What closes the short ends of a robot's rising deck? That is this part, 600 a year.

Datum is the underside of the deck's 3 mm aluminium skin, at the middle of the end. The skin's corners roll down at both sides. Their inner edges stand 409.9 mm from the middle and curve in at the top along a quarter ellipse, 37.5 mm across and 25 mm high. The band is welded to skin and corners and lies flush with them outside.

A loose skirt moves up and down behind it, 5 mm inside the deck's outer face. With the deck fully up, the skirt's top hangs 78 mm below the datum, and the two should overlap by 20 mm or more. With the deck fully down, scanners look out from 111 mm below the datum, and their view must stay free. People brush against it and knock it with trolleys.

The band is a flat cover that must weld to an aluminium skin, so I laser-cut it from 3 mm 5052-H32, the skin's own thickness. That leaves 2 mm of play to the skirt behind.

Its height follows from the two ends of the stroke. It must reach 98 mm down to overlap the skirt and stay above 111 mm for the scanners. I make it 103 mm, which overlaps by 25 mm and leaves 8 mm over the scanners' view.

It is 819.8 mm long, and its upper corners are cut to the quarter ellipse, so the seam to the rolled corners stays closed all the way up. The model leaves the edges sharp; after cutting they are broken by 0.5 mm on both faces, because hands meet them.

The model, in OpenSCAD:

```openscad
// End band, drawn lying. The origin is at the middle of its lower edge, 103 below the datum; y points up to the skin and z outward.

$fn = 96;

WIDTH = 920;
CORNER = 48;
SLOT_TOP = 186;
DECK_TOP = 292;
BAND_T = 3;
SKIN_T = 3;
SKIN_ROLL = 28;  // the deck's corners roll over at this radius
ROLL_REACH = SKIN_ROLL * sqrt(2);  // how far a rolled corner reaches along each side
BAND_H = DECK_TOP - SKIN_T - SLOT_TOP;
span = WIDTH;

a = ROLL_REACH - SKIN_T / sqrt(2);
b = SKIN_ROLL - SKIN_T;
flat = span / 2 - CORNER - ROLL_REACH;

module ellipse(rx, ry) {
    scale([rx, ry]) circle(r = 1);
}

linear_extrude(height = BAND_T)
    hull() {
        translate([-(flat + a), 0]) square([2 * (flat + a), BAND_H - b]);
        for (x = [-flat, flat])
            translate([x, BAND_H - b]) ellipse(a, b);
    }
```
